Closing an encoder on the back of a linear actuator, this cover keeps dust and fingers off a spinning disc and holds the cable's plug. Measured from the motor's rear face, with y toward the connector, it sits on a base at z = 2.1 whose outline is 31.2 mm wide and which has a locating rim 27.9 mm across and 1.2 mm high, and bosses 5.1 mm across and 5.4 mm high at x = ±11.7, y = 27.3 for countersunk 2.5 × 14 mm screws; inside, the module is 26.6 mm wide and its screw heads reach z = 14.8, and a 5.54 mm lead screw slides out through the middle. The latching plug, 12.7 × 2.54 mm, enters at z = 5.5 over pins that end at y = 28.8 and must lie 6 mm deep in it, and has ribs and a latch 1.8 mm high on top; the air may reach 100 °C, room ends at z = 22, and 20,000 are needed a year.

Height comes from the module's screw heads: a ceiling at z = 15.2 clears them by 0.4 mm, and a 1.5 mm wall puts the outside at 16.7 mm.

The cover is moulded in PBT-GF30, which bears the heat, and opens toward the base so that the core pulls straight out. The body has 1.5° of draft outside.

Sockets round the base's bosses, with 0.15 mm of play, locate the connector end, and the side wall fits round the rim with the same play. Pillars above the sockets carry the countersunk screws, whose heads sink into 5.7 mm recesses.

The plug runs under a roof 0.15 mm above it, with a raised keyway 7.6 mm wide for its ribs and latch. The latch springs up behind the end wall and holds. A cross wall at y = 22.8 stops the plug's nose, which puts 6 mm of each pin inside it; the wall ends 0.3 mm above the pins. An 11.1 mm hole lets the lead screw pass with 2.8 mm to spare a side.

The part in build123d (millimetres):

```python
"""Encoder cover."""

import math
from build123d import *

LEAD_IN = 0.3
ENC_W = 31.2
ENC_H = 16.7
ENC_BASE_T = 2.1
ENC_DRAFT = 1.5
ENC_HOLE_D = 11.1
ENC_SCREW_X, ENC_SCREW_Y = 11.7, 27.3
ENC_SINK_D = 5.7
ENC_EDGE_R = 0.2
ENC_WALL, ENC_FILLET = 1.5, 0.6
ENC_PLAY = 0.15  # a side, round the base's rim and bosses
SHROUD_END = 33.0
PLUG_W, PLUG_T, PLUG_PLAY = 12.7, 2.54, 0.15
PLUG_SEAT = 22.8  # its nose, with 6 of each pin inside it
KEYWAY_W, KEYWAY_H = 7.6, 1.8  # for its ribs and latch; the latch's barb rises behind the cover's end wall
ENC_RIB = 1.0
ENC_RIB_DRAFT = 0.5
ENC_BOSS_D, ENC_BOSS_H = 5.1, 5.4
COVER_HOLE_D = 2.9
HEADER_PIN = 0.64
HEADER_Z = 5.5
PLUG_ROOF = HEADER_Z + PLUG_T / 2 + PLUG_PLAY
SHROUD_W = PLUG_W + 2 * (PLUG_PLAY + ENC_WALL)
ON_AXIS = (Align.CENTER, Align.CENTER, Align.MIN)


def slope(degrees):
    return math.tan(math.radians(degrees))


FROM_Y = (Align.CENTER, Align.MIN)


def encoder_outline(inset=0.0):
    """Round about the shaft, square at the connector end."""
    corner_r = ENC_W / 2 - ENC_SCREW_X
    with BuildSketch() as outline:
        Circle(ENC_W / 2 - inset)
        Rectangle(ENC_W - 2 * inset, ENC_SCREW_Y + corner_r - inset, align=(Align.CENTER, Align.MIN))
        fillet(outline.vertices().group_by(Axis.Y)[-1], corner_r - inset)
    return outline.sketch


def encoder_shell(height, inset=0.0, past=0.0):
    """Body and connector shroud, drafted from the seam, upward or downward. The cover's shroud has a raised keyway."""
    steps = [(SHROUD_W, PLUG_ROOF), (KEYWAY_W + 2 * ENC_WALL, PLUG_ROOF + KEYWAY_H)] if height > 0 else [(SHROUD_W, -ENC_WALL)]
    with BuildPart() as shell:
        extrude(Pos(0, 0, ENC_BASE_T) * encoder_outline(inset), amount=height, taper=ENC_DRAFT)
        for width, roof in steps:
            with BuildSketch(Plane.XY.offset(ENC_BASE_T)):
                with Locations((0, ENC_SCREW_Y)):
                    Rectangle(width - 2 * inset, SHROUD_END + past - ENC_SCREW_Y, align=FROM_Y)
            extrude(amount=roof + ENC_WALL - inset - ENC_BASE_T, taper=ENC_RIB_DRAFT)
    return shell.part


COVER_SCREWS = [(side * ENC_SCREW_X, ENC_SCREW_Y) for side in (-1, 1)]


def cover_room():
    # The hollow of the cover, less its screw pillars
    ceiling = ENC_H - ENC_WALL
    with BuildPart() as room:
        add(encoder_shell(ceiling - ENC_BASE_T, ENC_WALL, past=1))
        fillet(room.edges().group_by(Axis.Z)[-1], ENC_FILLET)
        for x, y in COVER_SCREWS:
            with BuildSketch(Plane.XY.offset(ENC_BASE_T + ENC_BOSS_H)):
                with Locations((x + math.copysign(ENC_BOSS_D / 2, x), y + ENC_BOSS_D / 2)):
                    RectangleRounded(2 * ENC_BOSS_D, 2 * ENC_BOSS_D, ENC_BOSS_D / 2)
            extrude(amount=ceiling - ENC_BASE_T - ENC_BOSS_H, taper=-1, mode=Mode.SUBTRACT)
        # A wall that ends above the pins is the plug's seat
        with BuildSketch(Plane.XY.offset(HEADER_Z + HEADER_PIN / 2 + LEAD_IN)):
            with Locations((0, PLUG_SEAT)):
                Rectangle(PLUG_W, ENC_RIB, align=(Align.CENTER, Align.MAX))
        extrude(amount=ceiling - HEADER_Z, taper=-ENC_RIB_DRAFT, mode=Mode.SUBTRACT)
        # Sockets for the base's bosses
        socket = ENC_BOSS_D / 2 + ENC_PLAY
        with Locations((0, 0, ENC_BASE_T)), Locations(*COVER_SCREWS):
            Cone(socket, socket - ENC_BOSS_H * slope(ENC_DRAFT), ENC_BOSS_H, align=ON_AXIS)
    return room.part


pillar_h = ENC_H - ENC_BASE_T - ENC_BOSS_H
with BuildPart() as cover:
    add(encoder_shell(ENC_H - ENC_BASE_T))
    fillet(cover.edges().group_by(Axis.Z)[-1], ENC_EDGE_R)
    add(cover_room(), mode=Mode.SUBTRACT)
    with Locations((0, 0, ENC_H)):
        Hole(ENC_HOLE_D / 2)
        with Locations(*COVER_SCREWS):
            CounterSinkHole(COVER_HOLE_D / 2, ENC_SINK_D / 2, counter_sink_angle=90)
            Cone(COVER_HOLE_D / 2, COVER_HOLE_D / 2 + pillar_h * slope(0.6), pillar_h, align=(Align.CENTER, Align.CENTER, Align.MAX), mode=Mode.SUBTRACT)

result = cover.part
```
